Design the link between a robot's shoulder and elbow. Datum: shoulder axis and arm's middle plane; x rearward, y to the far side, z to the elbow at 1,120 mm.

- Near hub, y -192: reducer carrier, 330 mm pilot 6 deep, sixteen M16 on 270 mm.
- Far side: a crank hub, 452 mm across, turns from y 18 outward on a 140 x 210 x 53 mm bearing starting at y 71. The crank, 250 mm wide about the middle plane, folds to 33° from the arm and stretches to 157°.
- Elbow: two bearings, 150 mm outside, 32 wide, outer faces at y ±94; forearm ears at ±118.
- Turret buffers, 20 mm high, with their feet at (-185, ±95, -340) and (272, -160, -50), met 92° forward and 66° back.
- Crank buffers, M8 studs, at (-3, 97, 316) and (-86, -97, -280).
- Cable plate, 140 mm, four M6 on 116 mm, at (-125, 192, 760), facing far.

Elbow load: 110 kN along, 14 kN across; reducer: 30 kN m peak. 200 a year.

Hub, journal, elbow and stops all sit on one body, and a weldment would need many machined inserts. At 200 a year a cored casting in ductile iron gives all of it in one piece. It is cast on its side round three cores, with 18 mm walls.

The arm is a closed box, about 320 mm deep and 310 mm wide at mid-length, because it must resist both bending and twist. Beside the folded crank the rear is cut away. The front box there, about 175 x 375 mm, would alone see about 55 MPa from 30 kN m plus 110 kN acting 0.19 m beside it. Stiffness therefore sets the size.

The far half of the hub is left out from y = 8 mm, which gives the crank 10 mm of air. A hollow journal stands there for the crank's bearing.

The elbow's bearing seats are 48 mm deep, so each 32 mm bearing leaves room for a seal.

CAD program (CadQuery, mm):

```python
"""Lower arm."""

import math
import cadquery as cq

NEAR, FAR = SIDES = (-1, 1)
arm_l = 1120
most_elbow = 155
lean_range = (-64, 90)
overrun = 2
stock, draft = 4, 1.5
slip = 0.05
driven = 0.06
PITCH = {6: 1, 8: 1.25, 16: 2}
carrier_d = 330
pilot_l = 6
buffer_h = 20
elbow_stop_y, stretch_seat_x, stretch_seat_d, stretch_seat_h = 97, 20, 54, 18  # how far both crank buffers lie from the middle plane; then place, diameter and height of the stretch buffer's seat
forward_stop, back_stop = (-185, 95, -340), (272, -160, -50)  # the feet of the turret's buffers, from the shoulder's axis
hub_r, hub_y, knuckle_y, knuckle_r, arm_head_y, arm_wall = 240, 192, 8, 256, 110, 18
journal_d = 140
journal_bore = 100
hub_bearing_y = 71
hub_bearing_w = 53
arm_rows = [(-240, -240, 240, -186, 186, 6), (120, -272, 202, -188, 188, 6), (220, -290, 118, -190, 190, 5), (330, -299, 52, -188, 188, 4), (450, -300, 28, -166, 166, 3.5),
            (700, -286, 22, -142, 142, 3.5), (880, -250, 46, -122, 122, 3.5), (1040, -184, 98, -108, 108, 4), (1240, -136, 112, -105, 105, 5)]
crank_y = 125
crank_hub_r = 222
elbow_bearing_y = 94


def facing(point, way, across):
    """A place whose z points along way, and its x along across."""
    return cq.Location(cq.Plane(cq.Vector(point), cq.Vector(across), cq.Vector(way)))


def side(s, y=0, x=0, z=0):
    """A place y out from the arm's plane on side s, looking outward, with its own y upward."""
    return facing((x, s * y, z), (0, s, 0), (-s, 0, 0))


def pos(x, y, z):
    return cq.Location(cq.Vector(x, y, z))


def turn(axis, angle):
    return cq.Location(cq.Vector(0, 0, 0), cq.Vector(axis), angle)


def ring(r, count, first=0):
    angles = [math.radians(first + 360 * k / count) for k in range(count)]
    return [pos(r * math.cos(a), r * math.sin(a), 0) for a in angles]


def outline(corners):
    """A sketch through corners (x, y) or (x, y, radius)."""
    points = [c[:2] for c in corners]
    sketch = cq.Sketch().polygon(points + points[:1])
    for x, y, radius in (c for c in corners if len(c) == 3):
        sketch = sketch.reset().vertices(cq.selectors.NearestToPointSelector((x, y, 0))).fillet(radius).reset()
    return sketch


def turned(corners, place):
    """A round piece about z, from corners (radius, z)."""
    piece = cq.Workplane("XZ").placeSketch(outline(corners)).revolve(360, (0, 0, 0), (0, 1, 0))
    return piece.val().moved(place)


def rod(d, z0, z1, place):
    return cq.Solid.makeCylinder(d / 2, z1 - z0).moved(place * pos(0, 0, z0))


def boss(d, z0, z1, place, slope=2):
    """A drafted boss, d across at its top z1."""
    h = z1 - z0
    return cq.Solid.makeCone(d / 2 + h * math.tan(math.radians(slope)), d / 2, h).moved(place * pos(0, 0, z0))


def prism(corners, z0, z1, place):
    return cq.Workplane().placeSketch(outline(corners)).extrude(z1 - z0).val().moved(place * pos(0, 0, z0))


def drafted(corners, near, far, place):
    """An outline in x and z, drawn along y to both sides of the middle plane, with draft."""
    near_half = cq.Workplane().placeSketch(outline(corners)).extrude(near, taper=draft)
    far_half = cq.Workplane().placeSketch(outline(corners)).extrude(far, taper=draft).mirror("XY")
    return near_half.union(far_half).val().moved(place * side(NEAR))


def tap(place, d, depth):
    r, pitch = d / 2, PITCH[d]
    core, drilled = r - pitch / 2, depth + 2 * pitch
    point = math.tan(math.radians(20)) * core
    return turned([(0, 0.5), (r, 0.5), (r, -depth), (core, -depth), (core, -drilled), (0, -drilled - point)], place)


def spot(place, d):
    """A spot face."""
    return rod(d, 0, stock + 2, place)


def seat(place, d, depth, lead=1):
    """A bore with a lead-in chamfer: H7 for the reducer's pilot, a press fit for the elbow's bearings."""
    r, over = d / 2, stock + 2
    return turned([(0, over), (r + lead, over), (r + lead, 0), (r, -lead), (r, -depth), (0, -depth)], place)


def spigot(place, d, high):
    """A pilot that stands on a joint face."""
    r, top = (d - slip) / 2, high + stock + 2
    return turned([(r, 0), (r + 70, 0), (r + 70, top), (r - 1, top), (r - 1, high), (r, high - 1)], place)


def section(x, y0, y1, z0, z1, n):
    """The outline across x; n = 2 is an ellipse and 6 nearly a square. Both halves lean in from the parting z = 0."""
    y, half, edges = (y0 + y1) / 2, (y1 - y0) / 2, []
    for high in (z1, z0):
        lean = min(math.tan(math.radians(draft)) * abs(high), 0.6 * half)
        turns = [k * math.pi / 400 for k in range(401)]
        rise = [abs(math.sin(t)) ** (2 / n) if 0 < k < 400 else 0 for k, t in enumerate(turns)]
        fine = [(x, y + (half - lean * r) * math.copysign(abs(math.cos(t)) ** (2 / n), math.cos(t)), high * r) for t, r in zip(turns, rise)]
        run = [0]
        for a, b in zip(fine, fine[1:]):
            run.append(run[-1] + math.dist(a, b))
        points = [cq.Vector(fine[0])]
        for k in range(1, 12):
            s = run[-1] * k / 12
            i = sum(r <= s for r in run) - 1
            a, b = cq.Vector(fine[i]), cq.Vector(fine[i + 1])
            points.append(a + (b - a) * ((s - run[i]) / (run[i + 1] - run[i])))
        points.append(cq.Vector(fine[-1]))
        ways = [cq.Vector(0, -lean, way * high).normalized() * (run[-1] / 12) for way in (1, -1)]
        edges.append(cq.Edge.makeSpline(points, tangents=ways, parameters=list(range(13)), scale=False))
    return cq.Wire.assembleEdges(edges)


def barrel(row, depth):
    """Rows that close an end with a barrel about z."""
    x, y0, y1, z0, z1, n = row
    y = (y0 + y1) / 2
    return [(x + depth * (1 - math.sqrt(1 - f * f)), y + (y0 - y) * f, y + (y1 - y) * f, *(z * (1 - 0.5 * (1 - f) ** 4) for z in (z0, z1)), n)
            for f in (0.12, 0.2, 0.3, 0.4, 0.5, 0.6, 0.7, 0.8, 0.87, 0.93, 0.97, 0.99, 1)]


def even(rows, count):
    """Rows at even steps, on curves that pass through the given ones without overshoot."""
    steps = [math.hypot(b[0] - a[0], max(abs(v - u) for u, v in zip(a[1:5], b[1:5]))) for a, b in zip(rows, rows[1:])]
    rates = [[(v - u) / h for u, v in zip(a, b)] for a, b, h in zip(rows, rows[1:], steps)]
    slopes = [rates[0], *([2 * p * q / (p + q) if p * q > 0 else 0 for p, q in zip(a, b)] for a, b in zip(rates, rates[1:])), rates[-1]]
    out = []
    for i in range(count):
        s, k = i * sum(steps) / (count - 1), 0
        while k < len(steps) - 1 and s > steps[k]:
            s, k = s - steps[k], k + 1
        t, h = s / steps[k], steps[k]
        out.append([(1 + 2 * t) * (1 - t) ** 2 * a + t * (1 - t) ** 2 * h * p + t * t * (3 - 2 * t) * b + t * t * (t - 1) * h * q
                    for a, b, p, q in zip(rows[k], rows[k + 1], slopes[k], slopes[k + 1])])
    return out


UPRIGHT = facing((0, 0, 0), (0, 1, 0), (0, 0, 1))


def body(rows, wall=0, start=0, end=0, span=5):
    """A smooth solid through rows (x, y0, y1, z0, z1, n), with barrels of depth start and end; with wall, the room inside it."""
    if wall:
        around = [(rows[max(k - 1, 0)], rows[min(k + 1, len(rows) - 1)]) for k in range(len(rows))]
        rows = [(r[0], *(r[i] + wall * math.hypot(1, (b[i] - a[i]) / (b[0] - a[0])) * (1 if i % 2 else -1) for i in range(1, 5)), r[5]) for r, (a, b) in zip(rows, around)]
    if start:
        rows = barrel((rows[0][0] + wall, *rows[0][1:]), start - wall) + rows[1:]
    if end:
        rows = rows[:-1] + barrel((rows[-1][0] - wall, *rows[-1][1:]), wall - end)[::-1]
    wires = [section(*r).moved(UPRIGHT) for r in even(rows, 18 + 9 * bool(start) + 9 * bool(end))]
    first, *rest = [cq.Solid.makeLoft(wires[k:k + span + 1]) for k in range(0, len(wires) - 1, span)]
    return cq.Workplane(obj=first.fuse(*rest))


def crank_relief(wall=0):
    """The room that the crank needs when the elbow folds."""
    corners = [(-104 - wall, 150), (300, 150), (300, 628 + 1.5 * wall), (-104 - wall, 212 + 0.5 * wall, 20 + wall)]
    relief = cq.Workplane(obj=prism(corners, -230, crank_y + 6 + wall, side(NEAR)))
    return relief.cut(rod(2 * (knuckle_r - 6 - wall), wall - knuckle_y, 260, side(NEAR)))


shoulder_carrier_bolts = ring(135, 16)
arm_window, hatch_d, hatch_bolts = facing((-125, hub_y, 760), (0, 1, 0), (0, 0, 1)), 140, ring(58, 4, 45)
journal_root = side(FAR, hub_bearing_y - 2)
elbow = side(FAR, 0, 0, arm_l)
forward_pad, back_pad = [turn((0, 1, 0), lean) * pos(x, 0, z + buffer_h)
                         for lean, (x, _, z) in ((lean_range[1] + overrun, forward_stop), (lean_range[0] - overrun, back_stop))]
fold_stop = facing((-3, elbow_stop_y, 316), (416, 0, -404), (0, 1, 0))
stretch_stop = turn((0, 1, 0), most_elbow + overrun - 90) * pos(206, 0, -209) * turn((0, 1, 0), -7)
stretch_buffer = stretch_stop * pos(stretch_seat_x, -elbow_stop_y, stretch_seat_h) * turn((1, 0, 0), -draft)

# the skin
skin = (
    body(arm_rows, start=hub_r, end=120)
    .union(boss(400, 100, hub_y + stock, side(NEAR), slope=8))
    .union(boss(hatch_d, -110, stock, arm_window, slope=6))
)
for s in SIDES:
    skin = skin.union(boss(190, 0, arm_head_y + stock, side(s, 0, 0, arm_l)))
knuckle_room = (
    cq.Workplane("YZ")
    .polyline([(knuckle_y, -400), (260, -400), (260, 150), (knuckle_y, 150 - (260 - knuckle_y) * math.tan(math.radians(2)))])
    .close()
    .extrude(400, both=True)
)
journal = turned([(0, -65), (142, -65), (80, -36, 30), (78, stock), (journal_d / 2 + stock, stock),
                  (journal_d / 2 + stock - 1, hub_bearing_w), (0, hub_bearing_w)], journal_root)
skin = (
    skin.cut(boss(2 * (crank_hub_r + 14), -260, -knuckle_y, side(NEAR)))
    .cut(knuckle_room)
    .union(journal)
    .union(drafted([(-34, -2.5, 6), (34, -2.5, 6), (60, 50), (-50, 50)], forward_stop[1] + 32, forward_stop[1] + 32, forward_pad))
    .union(drafted([(30, -4, 8), (30, 60), (-20, 180), (-130, 100), (-130, -4)], 26 - back_stop[1], 1, back_pad))
    .union(drafted([(-70, 2.5), (-90, 45), (-250, 40), (-250, 8), (-70, -60, 30), (stretch_seat_x + 32, -30, 8), (stretch_seat_x + 32, 2.5)],
                   crank_y, 4, stretch_stop))
    .union(boss(stretch_seat_d, -stretch_seat_h - stock, 0, stretch_buffer, slope=draft))
)

# the room inside
journal_core = turned([(0, -110), (120, -110), (120, -80), (journal_bore / 2 + 8, -52), (journal_bore / 2, 0),
                       (journal_bore / 2, 110), (0, 110)], journal_root)
core = (
    body(arm_rows[:-1], arm_wall, start=hub_r)
    .cut(rod(2 * (crank_hub_r + 22 + arm_wall), knuckle_y - arm_wall, 260, side(FAR)))
    .cut(prism([(-400, -400), (400, -400), (400, 150 + arm_wall), (-400, 150 + arm_wall)], knuckle_y - arm_wall, 260, side(FAR)))
    .cut(rod(330, hub_y - 54, 260, side(NEAR)))
    .cut(rod(200, -200, 200, elbow))
    .union(rod(journal_bore, 100, hub_y, side(NEAR)))
    .union(boss(200, hub_y - 16, hub_y + 50, side(NEAR)))
    .union(journal_core)
    .union(boss(84, -hub_y, 50, arm_window, slope=1))
    .cut(crank_relief(arm_wall))
)

arm = skin.cut(core).cut(rod(136, -150, 150, elbow)).cut(crank_relief())

# machining
arm = (
    arm.cut(spot(side(NEAR, hub_y), 404))
    .cut(seat(side(NEAR, hub_y), carrier_d, pilot_l))
    .cut(spigot(journal_root, journal_d, hub_bearing_w))
    .cut(spot(arm_window, hatch_d + 4))
)
for s in SIDES:
    head = side(s, arm_head_y, 0, arm_l)
    arm = arm.cut(spot(head, 194)).cut(seat(head, 150 - driven, arm_head_y - elbow_bearing_y + 32))

taps = [tap(side(NEAR, hub_y - pilot_l) * p, 16, 33) for p in shoulder_carrier_bolts]
taps += [tap(arm_window * p, 6, 14) for p in hatch_bolts]
taps += [tap(fold_stop, 8, 18), tap(stretch_buffer, 8, 16)]

result = arm.cut(cq.Compound.makeCompound(taps))
```
